Design the piece that carries torque from a bevel gear to its axle in a small robot's track drive. The gear is a bought one, hardened and without a hub.

Measure along the axle from the point where the pinion's axis crosses it, positive towards the gear.
- Axle: 8 mm, with a 3 mm cross hole at 0.
- Gear: centred by the axle, toothed side's face at 6.46, back at 10.7. It has two radial slots, 2.52 mm wide, for 2.5 × 10 mm pins at 6.6 mm radius.
- A bearing stands close behind the gear's back, so nothing fits there.
- The other bearing's face is at −11.3. Its inner ring is 10.6 mm across, and the outer ring must not be touched.
- The pinion's teeth come within 10.2 mm of the axle's centre.
- Torque: up to 5.3 N m, both ways.
- Two a year.

With no room behind the gear, the hub has to stand on the toothed side, in the space the pinion leaves. At 18 mm across it clears the pinion's teeth by 1.2 mm. I turn it from C45, which gives firm seats for pressed pins.

A 3 mm pin through hub and axle takes 5300 / 8 = 663 N on each side, or 94 MPa in shear. Two 2.5 mm pins drive the gear: 5300 / (2 × 6.6) = 402 N each, 82 MPa. Their holes are reamed 6 mm deep, so 5.6 mm of each pin is held here and 4.24 mm stands in the gear's slot, past a gap of 0.16 mm between hub and gear. They lie a quarter turn from the cross pin, so the holes do not meet.

The slots are radial, so the pins' spacing need not match the gear exactly. At the other end the hub steps down to 10.4 mm, which bears on the inner ring only, with 0.1 mm of float, to which the gap at the gear adds 0.16 mm.

The part in CadQuery (millimetres):

```python
"""Gear hub."""

import cadquery as cq

EDGE = 0.3
DOWEL_FIT = 0.02
END_FLOAT = 0.1
B688 = (8, 16, 5, 10.6)
SHAFT_D = B688[0]
SPACER_D = 10.4
BEARING_X = 11.3
GEAR_FRONT, GEAR_BACK = 6.3, 10.7
GEAR_HUB_D, GEAR_PIN_D, GEAR_PIN_L, GEAR_PIN_R, HUB_PIN_D = 18, 2.5, 10, 6.6, 3
SIDES = (1, -1)

GEAR_PIN_DEPTH = GEAR_PIN_L - GEAR_BACK + GEAR_FRONT + 0.4

# Hub with the bearing spacer on its back
body = (
    cq.Workplane("XY", origin=(0, 0, -GEAR_BACK))
    .circle(GEAR_HUB_D / 2)
    .extrude(GEAR_BACK + GEAR_FRONT)
    .faces("<Z")
    .edges()
    .chamfer(EDGE)
    .faces("<Z")
    .workplane()
    .circle(SPACER_D / 2)
    .extrude(BEARING_X - END_FLOAT - GEAR_BACK)
    .faces("<Z")
    .edges()
    .chamfer(EDGE)
)

# Shaft bore, and blind dowel holes with room for the reamer's chips
body = (
    body.faces(">Z")
    .workplane(origin=(0, 0, 0))
    .hole(SHAFT_D)
    .faces(">Z")
    .workplane(origin=(0, 0, 0))
    .pushPoints([(0, side * GEAR_PIN_R) for side in SIDES])
    .cboreHole(GEAR_PIN_D - 0.2, GEAR_PIN_D - DOWEL_FIT, GEAR_PIN_DEPTH, GEAR_PIN_DEPTH + 1.5)
    .faces(">Z")
    .edges()
    .chamfer(EDGE)
)

# Cross hole for the hub pin
hub_pin = cq.Workplane("YZ").circle((HUB_PIN_D - DOWEL_FIT) / 2).extrude(GEAR_HUB_D, both=True)

result = body.cut(hub_pin)
```
